Three joints in a robot's levelling linkage each need a pivot between a boss and a swinging rod end, which makes 900 a year. From the boss's outer face, a 20 H7 bore runs 33 mm through, with four M4 threads on a 35 mm circle round its mouth; two 17 × 30 × 7 mm ball bearings lie side by side from 38 to 52 mm. Beyond them is a closed room 25 mm wide that ends at 68 mm, where an M10 locknut and its washer, 20 mm across and 2 mm thick, must fit, and the rod pulls sideways with up to 850 N.

The pivot is held at one end only, so the rod's pull bends it. From the middle of the bearings to the boss is 12 mm, and 850 N × 12 mm on a 20 mm shank gives 13 MPa. Strength is ample; what matters is a seat that does not wear or work loose.

I turn the pin from 42CrMo4 bar that is bought heat treated, so no later hardening distorts it, and grind the 17 mm bearing seat.

A 48 × 5 mm flange with four countersunk M4 screws stops the pin from turning or creeping out. The 20 mm shank ends in a shoulder at 38 mm, against which the inner rings are clamped. The seat is 13.7 mm long, 0.3 mm less than the two bearings, so the nut presses on the rings and not on the pin. It does so through the washer, for at 16 mm across flats it is narrower than the rings' 17 mm bore.

The M10 thread ends at 66.2 mm, 1.8 mm short of the end wall.

CAD program (CadQuery, mm):

```python
"""Rod pin."""

import cadquery as cq

CLEAR = {3: 3.4, 4: 4.5, 5: 5.5, 6: 6.6, 8: 9, 10: 11, 14: 15.5, 16: 18}
SUNK_HEAD = 2.24  # ISO 10642: head over thread
LEAD = 0.5  # lead-in of seats and spigots
SLIP = 0.02  # a pilot is this much under its H7 seat

EYE_BEARING = (17, 30, 7)  # 6903
ROD_Y = -111
EYE_D = 48
EYE_L = 32
EYE_LIP = 3
BOSS_Y = (-162, -129)  # outer and inner face of the boss, along the robot's y axis like ROD_Y
PIN_D, PIN_FLANGE_T, PIN_THREAD, PIN_THREAD_L = 20, 5, 10, 14.5
BEARING_SEAT = 0.01  # play at a ring that slides on (g6)
JOURNAL_R = (EYE_BEARING[0] - BEARING_SEAT) / 2
PIN_JOURNAL = 2 * EYE_BEARING[2] - 0.3  # the locknut clamps the inner rings, not the pin


def pin_end(z):
    """Thread, journal and shoulder of a rod pin, whose shoulder lies at z."""
    tip, step, r = z + PIN_JOURNAL + PIN_THREAD_L, z + PIN_JOURNAL, JOURNAL_R
    relief_r, relief_w = PIN_RELIEF[0] / 2, PIN_RELIEF[1]
    return [
        (PIN_THREAD / 2 - 1, tip),
        (PIN_THREAD / 2, tip - 1),
        (PIN_THREAD / 2, step + relief_w),
        (relief_r, step + relief_w),
        (relief_r, step),
        (r - LEAD, step),
        (r, step - LEAD),
        (r, z),
        ((PIN_D - SLIP) / 2 - 0.3, z),
        ((PIN_D - SLIP) / 2, z - 0.3),
    ]


PIN_RELIEF = (7.6, 2.5)  # diameter and width of the thread's relief
ROD_PIN_SHOULDER = ROD_Y - EYE_L / 2 + EYE_LIP - BOSS_Y[0]
ROD_PIN = [
    *pin_end(ROD_PIN_SHOULDER),
    ((PIN_D - SLIP) / 2, 0),
    (EYE_D / 2, 0),
    (EYE_D / 2, 1 - PIN_FLANGE_T),
    (EYE_D / 2 - 1, -PIN_FLANGE_T),
]


def solid(profile):
    """A turned outline, closed along its axis."""
    return [(0, profile[0][1]), *profile, (0, profile[-1][1])]


pin = (
    cq.Workplane("XZ")
    .polyline(solid(ROD_PIN))
    .close()
    .revolve(360, (0, 0, 0), (0, 1, 0))
    .faces("<Z")
    .workplane()
    .polarArray(35 / 2, 45, 360, 4)
    .cskHole(CLEAR[4], SUNK_HEAD * 4, 90)
)

result = pin
```
